On top of a lift mast, a bracket holds the pulley over which an oil hose or a set of leads runs. Measured from the pulley's axis, in mm:

- The mast's steel head plate, on which the bracket stands, lies 135 below. It reaches 40 to the rear and 52 to the front.
- The pulley is 252 in diameter, and 224 at the bottom of its groove, in which a hose of 16 or leads of 7.5 lie. It turns on a 16 x 30 shoulder screw with an M12 thread 18 long, and stands beside the bracket.
- A second shoulder screw, 16 in diameter with the same thread, must stop a slack hose or lead from leaving the groove.
- Load: the weight of the hanging hose, under 0.1 kN, on every lift.
- The bracket moves up and down with the mast.
- 240 a year.

Under so small a load, the threads set the size. A 20 mm plate takes the 18 mm thread of each shoulder screw, so both go straight into tapped holes without nuts. I laser cut the lug from S355, drill it in a jig and weld it on edge.

The keeper's hole lies 140 mm over the axis, and the lug's top at 156 mm. With its 8 mm radius, the screw passes 6 mm over the pulley's rim, too little for a hose or a 7.5 mm lead to slip through. The hose itself reaches 112 + 16 = 128 mm over the axis, so it runs 4 mm clear of the screw. With the hole at 136 mm it would touch the screw and chafe on every lift.

The foot is 64 mm wide and spans 36 mm to the rear and 28 mm to the front, so it stays on the head plate with room for the seam. Above it the lug narrows to 32 mm at the top, along straight edges whose slight bends are rounded to a 100 mm radius. It is small enough to be tumbled, which takes the sharp edges off without bench work.

The part in FreeCAD (millimetres):

```python
"""Pulley lug. It carries a pulley and, over it, the keeper."""

import math

import FreeCAD as App
import Part
from FreeCAD import Vector


def outline(*corners):
    """A closed outline through (y, z), or (y, z, size): a corner radius."""
    points = [Vector(0, c[0], c[1]) for c in corners]
    bends = []
    for i, corner in enumerate(corners):
        p = points[i]
        if len(corner) < 3:
            bends.append((p,))
            continue
        radius = corner[2]
        back = (points[i - 1] - p).normalize()
        ahead = (points[(i + 1) % len(points)] - p).normalize()
        half = back.getAngle(ahead) / 2
        length = radius / math.tan(half)
        mid = p + (back + ahead).normalize() * (radius / math.sin(half) - radius)
        bends.append((p + back * length, mid, p + ahead * length))
    edges = []
    for i, bend in enumerate(bends):
        edges.append(Part.LineSegment(bends[i - 1][-1], bend[0]).toShape())
        if len(bend) == 3:
            edges.append(Part.Arc(*bend).toShape())
    return Part.Face(Part.Wire(edges))


BEAM_D = 180
STAGE_GAP = 4
REAR = -BEAM_D / 2
MIDDLE_Z = (95, 2720)
TIE_D = 80
MIDDLE_DEPTH = 144  # from the channels to the backs of the ties
SPINE_LIP = 6
OUTER_DEPTH = MIDDLE_DEPTH + SPINE_LIP + STAGE_GAP + TIE_D
HEAD_T = 25
MAIN_CHAIN_R = 114
ANCHOR_OFF = 27
SHEAVE_Y = REAR - OUTER_DEPTH - ANCHOR_OFF + MAIN_CHAIN_R
PULLEY_LUG_T = 20
PULLEY_R = 120
PULLEY_OD = 252
PULLEY_Z, PULLEY_KEEPER = MIDDLE_Z[1] + HEAD_T + PULLEY_OD / 2 + 9, PULLEY_OD / 2 + 14  # the keeper passes 4 over the hose
HOSE_OFF = 33  # from the inner channels to the hose, which passes behind their ties
PULLEY_Y = REAR - HOSE_OFF - PULLEY_R

foot, middle = MIDDLE_Z[1] + HEAD_T - PULLEY_Z, SHEAVE_Y - 10 - PULLEY_Y
lug = outline(
    (middle - 32, foot),
    (middle + 32, foot),
    (20, 20, 100),
    (16, PULLEY_KEEPER + 16, 14),
    (-16, PULLEY_KEEPER + 16, 14),
    (-20, -10, 100),
).extrude(Vector(PULLEY_LUG_T, 0, 0))
for z in (0, PULLEY_KEEPER):
    lug = lug.cut(Part.makeCylinder(12 / 2, PULLEY_LUG_T + 2, Vector(-1, 0, z), Vector(1, 0, 0)))  # M12

result = lug
Part.show(result)
```
